Connects a gearmotor's shaft to a small robot's wheel. Distances run outward from the shaft's collar.

- Shaft: 5.98 mm, 21 mm long beyond the collar, with a flat 2.5 mm from its axis that starts at 2 mm. Its end has an M3 thread, 7 mm deep.
- The robot's body surrounds the shaft up to 7 mm, with a notch 11 mm wide.
- Wheel: its inner face is at 9.5 mm. There it has a cup 20.4 mm across and 5 mm deep, then a 5 mm web with a 9.4 mm centre hole and three 2.9 mm holes on a 15 mm circle, for M2.5 x 10 screws from outside.
- Torque 0.5 N m at peak, in both directions, with knocks from every side.
- The wheel comes off without disturbing the hub, and runs true.
- The hub must not work loose along the shaft.

For a wheel that runs true, bore, flange and the wheel's seat must share one axis, so the hub is turned from 7075-T6 bar with all three cut in one chucking.

A 9 mm barrel passes the body's notch with 1 mm to spare on each side. The 20 mm flange, 5 mm thick, fills the wheel's cup and has three M2.5 threads, each with the flange's full 5 mm of engagement.

Torque goes through an M3 set screw on the shaft's flat. Its hole runs through the flange, midway between two of the wheel's threads. The wheel covers it, so the screw is set before the wheel goes on.

The barrel is 21.2 mm long, 0.2 mm more than the shaft. A washer under a screw in the shaft's end therefore presses the hub against the collar, and it can't creep outward while that screw stays tight. Knocks and reversing torque would back out a dry screw, so this one, the set screw and the wheel's three are set with medium thread locker.

The part in FreeCAD (millimetres):

```python
"""Wheel hub. z = 0 is the flange's inner face."""

import math
import FreeCAD as App
import Part
from FreeCAD import Vector

TYRE_Y = 65.5
LEAD_IN = 0.3
FACE_Y = 52
AXLE_D = 6
AXLE_L = 25
COLLAR_L = 4
BARREL_D, WHEEL_FLANGE_D, WHEEL_FLANGE_W, WHEEL_PCD = 9, 20, 5, 15
HUB_END = FACE_Y + AXLE_L + 0.2
BARREL_Z = (FACE_Y + COLLAR_L - TYRE_Y, HUB_END - TYRE_Y)


def polar(radius, angle, centre=(0, 0)):
    return (centre[0] + radius * math.cos(math.radians(angle)), centre[1] + radius * math.sin(math.radians(angle)))


def circle_of(pcd, count, start=0, centre=(0, 0)):
    return [polar(pcd / 2, start + 360 * k / count, centre) for k in range(count)]


def led_in_hole(d, z, depth, lead_in=LEAD_IN):
    """A hole with a chamfered mouth, going up from z."""
    mouth = Part.makeCone(d / 2 + lead_in, d / 2, lead_in, Vector(0, 0, z))
    return Part.makeCylinder(d / 2, depth, Vector(0, 0, z)).fuse(mouth)


WHEEL_HOLES = circle_of(WHEEL_PCD, 3, 90)

barrel = Part.makeCylinder(BARREL_D / 2, BARREL_Z[1] - BARREL_Z[0], Vector(0, 0, BARREL_Z[0]))
barrel = barrel.makeChamfer(LEAD_IN, [e for e in barrel.Edges if isinstance(e.Curve, Part.Circle)])
hub = barrel.fuse(Part.makeCylinder(WHEEL_FLANGE_D / 2, WHEEL_FLANGE_W)).removeSplitter()

hub = hub.cut(led_in_hole(AXLE_D, BARREL_Z[0], BARREL_Z[1] - BARREL_Z[0] + 1))
for x, y in WHEEL_HOLES:
    hub = hub.cut(Part.makeCylinder(2.5 / 2, WHEEL_FLANGE_W + 2, Vector(x, y, -1)))
hub = hub.cut(Part.makeCylinder(3 / 2, WHEEL_FLANGE_D, Vector(0, 0, WHEEL_FLANGE_W / 2), Vector(0, -1, 0)))

result = hub.removeSplitter()
Part.show(result)
```
